This housing holds one robot arm's two-stage spur gear and its motor under the robot's base; 900 are needed a year. From the output axis, with y up and z running from the arm's middle plane into the gears, the intermediate and motor axes lie 53.125 and 98.325 mm out at 66° above x; a 47 × 15 mm roller bearing starts at z 57 behind a 55 × 7 mm shaft seal, a 37 × 12 mm ball bearing at z 65, the motor's 95 mm spigot and four M8 screws on a 115 mm circle meet the case at z 45, the base's flat underside lies at y 152 with M10 bolts at x 18 and 62, z 58 and 102, 8 mm dowels at x 0 and 80, z 80, and a 20 mm well through the base for filling oil at x 40, z 92, and a cover closes the case at z 115.5. Wheels of 87 and 77 mm run in oil, the motor must shift 0.1 mm to set its mesh, and an overrunning arm puts a mean 7.5 kN on buffers 36 mm from the output axis.

The 7.5 kN blow lands on the housing itself, so I choose ductile iron over brittle grey iron. It is sand cast with the gear room open toward the cover, drafted 2°, then milled and bored.

The room is made of overlapping rounds. A radius of 45.5 mm leaves 2 mm round the larger wheel. The smaller one has 42 mm, and 1.4 mm of play where its rim dips into a groove in the floor. An 18 mm wide track is milled round the output axis for the moving stop, with a pocket at each end. The pockets are wider than the track, so the buffers cannot creep out.

Bearing seats are bored 0.02 mm under size for the roller cup and 0.01 mm under for the ball bearing, to hold both without play. The motor's seat is 95.3 mm, which gives the spigot 0.15 mm each way for setting the mesh; a step round it takes an O-ring.

The top is milled flat for four M10 threads and two 8 mm dowels. M10 × 1 holes above and below fill and drain the oil.

The model, in FreeCAD:

```python
"""Gear case."""

import math
import FreeCAD as App
import Part
from FreeCAD import Vector

ARM_RANGE = (-45, 102)
PITCH = {3: 0.5, 4: 0.7, 5: 0.8, 6: 1, 8: 1.25, 10: 1.5, 12: 1.75}
CORE = {3: 2.5, 4: 3.3, 5: 4.2, 6: 5, 8: 6.8, 10: 8.5}
THREAD_DEPTH = {3: 8, 4: 10, 5: 12, 6: 14, 8: 13, 10: 22}  # of blind holes
LEAD_IN = 0.5
CAST_FILLET = 2.5
SEAT_GRIP = 0.02
LIGHT_GRIP = 0.01
PIN_GRIP = 0.02
BASE_DRAFT = 1.2
POCKET_DRAFT = 2
PAD_Z = 152
MODULE_1, PINION_1, WHEEL_1 = 0.8, 18, 95
MODULE_2, PINION_2, WHEEL_2 = 1.25, 17, 68
TRAIN_ANGLE = 66
CENTRES_1, CENTRES_2 = MODULE_1 * (PINION_1 + WHEEL_1) / 2, MODULE_2 * (PINION_2 + WHEEL_2) / 2
CASE = [(-52, -58, 47), (22, -58, 18), (79, 13, 20), (96, 64, 20), (96, PAD_Z, 0), (-20, PAD_Z, 0), (-52, 40, 60)]
CASE_BEVEL = 12
CASE_FRONT = 45
CASE_FLOOR = 76
CASE_RIM = 115.5
CASE_ROOMS = (45.5, 42, 26)  # radii round the output, intermediate and motor axes
LID_SCREWS = [(-33, -40), (12, -51), (58, 2), (73, 56), (73, 128), (-12, 128), (-36, 62)]
LID_DOWEL, CASE_DOWEL, CASE_DOWEL_SEAT = (6, 16), (8, 24), 10
LID_DOWELS = [(-42, 41), (74.5, 106)]
OIL_Z = 92
FILLER_X = 40
PLUG_THREAD = (10, 1)
PLUG_FACE = (18, 2.5)
CASE_BOLTS = [(x, z) for x in (18, 62) for z in (58, 102)]
CASE_DOWELS = [(0, 80), (80, 80)]
FRONT_ROLLER = (25, 47, 15)
MID_BEARING = (12, 37, 12)
LIP_SEAL = (42, 55, 7)
FRONT_SEAT = FRONT_ROLLER[1] - SEAT_GRIP
MID_SEAT = MID_BEARING[1] - LIGHT_GRIP
FRONT_ROLLER_Z = 57
MID_BEARING_Z = (65, 125)
FRONT_THROAT = 41
MID_RELIEF = (30, 0.5)
PINION_HOLE = 22
ANVIL_HOLE, ANVIL_OFFSET = 8, 2.5  # a pin backs the intermediate shaft through it; it lies toward the motor, whose spigot and O-ring close it
WHEEL_1_Z = (78, 89)
RIM_1_Z = (75, WHEEL_1_Z[1])
RIM_GAP = 1
FLOOR_GROOVE = (44, 80)
VANE_ANGLE = 28
TRACK_R, TRACK_WIDE, STOP_Z = 36, 18, 57
STOP_ANGLE, STOP_FREE, STOP_STROKE = 30, 0.5, 9
STOP_FOOT = 50
STOP_CORNER = 7.5
POCKET_MOUTH = 12
LAND, LAND_Z = [(6.5, -50, 0), (50, -50, 0), (50, 50, 0), (6.5, 50, 0)], 87  # X along the train
MOTOR_SPIGOT = 95
MOTOR_SPIGOT_T = 5
MOTOR_BOLT_R = 57.5
MOTOR_RING_SEAT = (99, 1.15)
MOTOR_SEAT_T = MOTOR_SPIGOT_T + 0.2
MOTOR_SEAT = MOTOR_SPIGOT + 0.3  # room to set the first mesh


def polar(radius, angle):
    return radius * math.cos(math.radians(angle)), radius * math.sin(math.radians(angle))


def circle_of(radius, count, start=0, about=(0, 0)):
    return [(about[0] + x, about[1] + y) for x, y in (polar(radius, start + 360 * k / count) for k in range(count))]


def spun(points, angles):
    """The points of one sector, repeated at each angle."""
    out = []
    for angle in angles:
        c, s = polar(1, angle)
        out += [(x * c - y * s, x * s + y * c, radius) for x, y, radius in points]
    return out


def slope(angle):
    return math.tan(math.radians(angle))


MID_AT, MOTOR_AT = polar(CENTRES_2, TRAIN_ANGLE), polar(CENTRES_1 + CENTRES_2, TRAIN_ANGLE)
ANVIL_AT = polar(CENTRES_2 + ANVIL_OFFSET, TRAIN_ANGLE)
MOTOR_BOLTS = circle_of(MOTOR_BOLT_R, 4, 45, MOTOR_AT)
STOP_SPREAD = (ARM_RANGE[1] - ARM_RANGE[0] + VANE_ANGLE + STOP_ANGLE) / 2 + STOP_FREE
TRACK_SPREAD, STOP_HEEL = STOP_SPREAD - STOP_ANGLE / 2 + STOP_STROKE, TRACK_R - TRACK_WIDE / 2
STOP_BACK = [(x, -x * slope(STOP_ANGLE / 2), STOP_CORNER) for x in (STOP_HEEL, STOP_FOOT)]
POCKET = [*STOP_BACK, *[(x, POCKET_MOUTH, STOP_CORNER) for x in (STOP_FOOT, STOP_HEEL)]]
STOP_POCKETS = [spun([(x, side * y, r) for x, y, r in POCKET[::side]], [TRAIN_ANGLE + 180 - side * STOP_SPREAD]) for side in (1, -1)]


def bends_of(corners, z=0, grow=0):
    """For each corner of an anticlockwise polygon grown by grow: where its arc starts, its middle, its end, and its radius (negative if hollow)."""
    out = []
    for before, (x, y, radius), after in zip(corners[-1:] + corners[:-1], corners, corners[1:] + corners[:1]):
        here = Vector(x, y, z)
        a = (here - Vector(before[0], before[1], z)).normalize()
        b = (Vector(after[0], after[1], z) - here).normalize()
        turn = math.atan2(a.cross(b).z, a.dot(b))
        outward = Vector(a.y + b.y, -a.x - b.x, 0).normalize()
        here = here + outward * (grow / math.cos(turn / 2))
        radius = math.copysign(max(radius + (grow if turn > 0 else -grow), 1), turn) if radius else 0
        leg = radius * math.tan(turn / 2)
        out.append((here - a * leg, here - outward * (radius / math.cos(turn / 2) - radius), here + b * leg, radius))
    return out


def outline(corners, z=0, grow=0):
    """A polygon with rounded corners, at height z."""
    bends, edges = bends_of(corners, z, grow), []
    for (start, middle, end, radius), following in zip(bends, bends[1:] + bends[:1]):
        if radius:
            edges.append(Part.Arc(start, middle, end).toShape())
        edges.append(Part.LineSegment(end, following[0]).toShape())
    return Part.Wire(edges)


def drafted(corners, wide_z, narrow_z, draft):
    """A solid with drafted walls, which has its full size at wide_z."""
    sections = [outline(corners, wide_z), outline(corners, narrow_z, -abs(wide_z - narrow_z) * slope(draft))]
    return Part.makeLoft(sections, True, True)


def top(points, z):
    """Places on a face that looks up."""
    return [(Vector(x, y, z), Vector(0, 0, 1)) for x, y in points]


def under(points, z):
    """Places on a face that looks down."""
    return [(Vector(x, y, z), Vector(0, 0, -1)) for x, y in points]


def on_pad(points):
    return [(Vector(x, PAD_Z, z), Vector(0, 1, 0)) for x, z in points]


def holes(places, d, depth):
    return [Part.makeCylinder(d / 2, depth, point, way * -1) for point, way in places]


def tapped(places, d, depth=None):
    """Blind tapped holes; the drill goes three pitches deeper."""
    depth = depth or THREAD_DEPTH[d]
    return holes(places, d, depth) + holes(places, CORE[d], depth + 3 * PITCH[d])


def seat(places, d, depth):
    """A bore with its lead-in chamfer."""
    lead_ins = [Part.makeCone(d / 2 + LEAD_IN, d / 2, LEAD_IN, point, way * -1) for point, way in places]
    return holes(places, d, depth) + lead_ins


def gear_room():
    height = CASE_RIM - CASE_FLOOR
    output_room, mid_room, motor_room = [
        Part.makeCone(radius, radius + height * slope(POCKET_DRAFT), height, Vector(x, y, CASE_FLOOR))
        for (x, y), radius in zip(((0, 0), MID_AT, MOTOR_AT), CASE_ROOMS)
    ]
    land = drafted(spun(LAND, [TRAIN_ANGLE]), CASE_FLOOR, LAND_Z, POCKET_DRAFT)
    room = output_room.cut(land).fuse(mid_room).fuse(motor_room).removeSplitter()
    floor_edges = [e for e in room.Edges if e.CenterOfMass.z < CASE_FLOOR + 0.001]
    return room.makeFillet(CAST_FILLET, floor_edges)


def case_casting():
    corners = [(x, y + 4 * (y == PAD_Z), r) for x, y, r in CASE]  # the pad is milled square afterwards
    casting = drafted(corners, CASE_RIM, CASE_FRONT, BASE_DRAFT)
    y, z = CASE[0][1], CASE_FRONT + CASE_BEVEL
    dz = 2 * CASE_BEVEL
    dy = dz * slope(30)
    bevel = Part.makePolygon([Vector(-100, y + dy, z - dz), Vector(-100, y - dy, z + dz),
                              Vector(-100, y - dy, z - dz), Vector(-100, y + dy, z - dz)])
    casting = casting.cut(Part.Face(bevel).extrude(Vector(300, 0, 0)))
    return casting.cut(gear_room())


FILLER_SEAT = (Vector(FILLER_X, PAD_Z, OIL_Z), Vector(0, 1, 0))
DRAIN_SEAT = (Vector(0, CASE[0][1] + PLUG_FACE[1], OIL_Z), Vector(0, -1, 0))
DRAIN_FACE = (Vector(0, CASE[0][1], OIL_Z), Vector(0, -1, 0))
FILLER_WAY, DRAIN_WAY = PAD_Z - MOTOR_AT[1] - CASE_ROOMS[2] + 1, -CASE[0][1] - CASE_ROOMS[0]


def mid_seat(places, depth):
    """The blind seat of an intermediate bearing; its floor is relieved under the inner ring."""
    return seat(places, MID_SEAT, depth) + holes(places, MID_RELIEF[0], depth + MID_RELIEF[1])


def make_ring(bore, outside, width, at):
    """A plain ring or tube, standing on the point at."""
    return Part.makeCylinder(outside / 2, width, at).cut(Part.makeCylinder(bore / 2, width, at))


def track_slot():
    """The outline of the vane's track, with round ends."""
    middle = TRAIN_ANGLE + 180
    start, end = middle - TRACK_SPREAD, middle + TRACK_SPREAD
    inner, outer = TRACK_R - TRACK_WIDE / 2, TRACK_R + TRACK_WIDE / 2

    def at(radius, angle):
        return Vector(*polar(radius, angle), STOP_Z)

    def cap(angle, way):
        return at(TRACK_R, angle) + Vector(*polar(TRACK_WIDE / 2, angle + way * 90), 0)

    return Part.Wire([
        Part.Arc(at(outer, start), at(outer, middle), at(outer, end)).toShape(),
        Part.Arc(at(outer, end), cap(end, 1), at(inner, end)).toShape(),
        Part.Arc(at(inner, end), at(inner, middle), at(inner, start)).toShape(),
        Part.Arc(at(inner, start), cap(start, -1), at(outer, start)).toShape(),
    ])


output, motor = under([(0, 0)], CASE_FRONT), under([MOTOR_AT], CASE_FRONT)
floor_groove = make_ring(*FLOOR_GROOVE, RIM_1_Z[1] - RIM_1_Z[0], Vector(*MID_AT, RIM_1_Z[0] - RIM_GAP))

# the vane's track, with a buffer's pocket at each end
track, *pockets = [Part.Face(wire).extrude(Vector(0, 0, CASE_RIM - STOP_Z))
                   for wire in [track_slot()] + [outline(pocket, STOP_Z) for pocket in STOP_POCKETS]]
track = track.multiFuse(pockets).removeSplitter()

cuts = [Part.makeBox(300, 50, 200, Vector(-100, PAD_Z, 0))]
cuts += seat(output, LIP_SEAL[1], LIP_SEAL[2] + 1)
cuts += holes(output, FRONT_SEAT, FRONT_ROLLER_Z + FRONT_ROLLER[2] - CASE_FRONT)
cuts += holes(output, FRONT_THROAT, LAND_Z - CASE_FRONT)
cuts += holes(motor, *MOTOR_RING_SEAT)
cuts += holes(motor, MOTOR_SEAT, MOTOR_SEAT_T)
cuts += holes(motor, PINION_HOLE, CASE_FLOOR - CASE_FRONT)
cuts += mid_seat(top([MID_AT], CASE_FLOOR), CASE_FLOOR - MID_BEARING_Z[0])
cuts += [floor_groove]
cuts += holes(top([ANVIL_AT], CASE_FLOOR), ANVIL_HOLE, CASE_FLOOR - CASE_FRONT)
cuts += tapped(under(MOTOR_BOLTS, CASE_FRONT), 8)
cuts += tapped(top(LID_SCREWS, CASE_RIM), 5)
cuts += [track]
cuts += holes(top(LID_DOWELS, CASE_RIM), LID_DOWEL[0] - PIN_GRIP, LID_DOWEL[1] / 2)
cuts += tapped(on_pad(CASE_BOLTS), 10)
cuts += holes(on_pad(CASE_DOWELS), CASE_DOWEL[0] - PIN_GRIP, CASE_DOWEL_SEAT)
cuts += holes([FILLER_SEAT], PLUG_THREAD[0] - PLUG_THREAD[1], FILLER_WAY)
cuts += holes([FILLER_SEAT, DRAIN_SEAT], PLUG_THREAD[0], DRAIN_WAY)
cuts += holes([DRAIN_FACE], *PLUG_FACE)

p = case_casting()
for tool in cuts:
    p = p.cut(tool)

result = p.removeSplitter()
Part.show(result)
```
